The suction fan of a robot vacuum stands on rubber mounts above its inlet duct, and the joint between them has to be airtight without passing on vibration. That seal is your part.

Measure from the fan's axis. The duct's top face has a hole of 27 mm diameter and ends 20 mm behind the axis, where its edge is rounded by 3 mm. Its sides end 20.6 mm from the axis, with edges rounded by 3.6 mm. The fan housing's flat underside, also with a 27 mm hole, lies 2.7 mm above it. In the housing's hole spins the impeller's neck, 26.4 mm across, at up to 22,000 rpm; it ends only 0.3 mm above the underside. The duct is screwed down first; the fan is then lowered onto it from above, so the seal must already be fixed in its place. Suction inside reaches 3,000 Pa. The air has passed the filter and is nearly clean. Count on 100,000 pieces a year.

A stiff seal would bridge the rubber mounts, so this one is soft foam, die-cut from self-adhesive sheet. Its cells must be closed, as open ones would let air through. The adhesive holds it on the duct while the fan comes down.

It is 4 mm thick in a gap of 2.7, squeezed by a third. That leaves room for tolerance and for the fan's movement on its mounts. The hole is 29 mm wide, 2 mm more than those of its neighbours. At their 27 mm, foam stuck on half a millimetre off centre would have its edge under the impeller's neck, where nothing presses it down. It could swell there by up to 1.3 mm, the neck is 0.3 mm away, and it would rub. At 29 mm the same error leaves the edge half a millimetre outside the housing's hole. The outside is 37 mm, which gives a band 4 mm wide, as wide as the foam is thick, so it doesn't fold over when pressed. At 18.5 mm radius it reaches onto the rounding of the duct's rear and side edges, which have dropped by 0.4 mm at most there, and the foam is still squeezed by about a fifth.

The model, in CadQuery:

```python
"""Fan gasket."""

import cadquery as cq

GASKET_T = 4
EYE_R = 12

gasket = (
    cq.Workplane("XY")
    .circle(EYE_R + 6.5)
    .circle(EYE_R + 2.5)  # its hole stands back from the housing's, clear of the impeller's neck
    .extrude(GASKET_T)
)

result = gasket
```
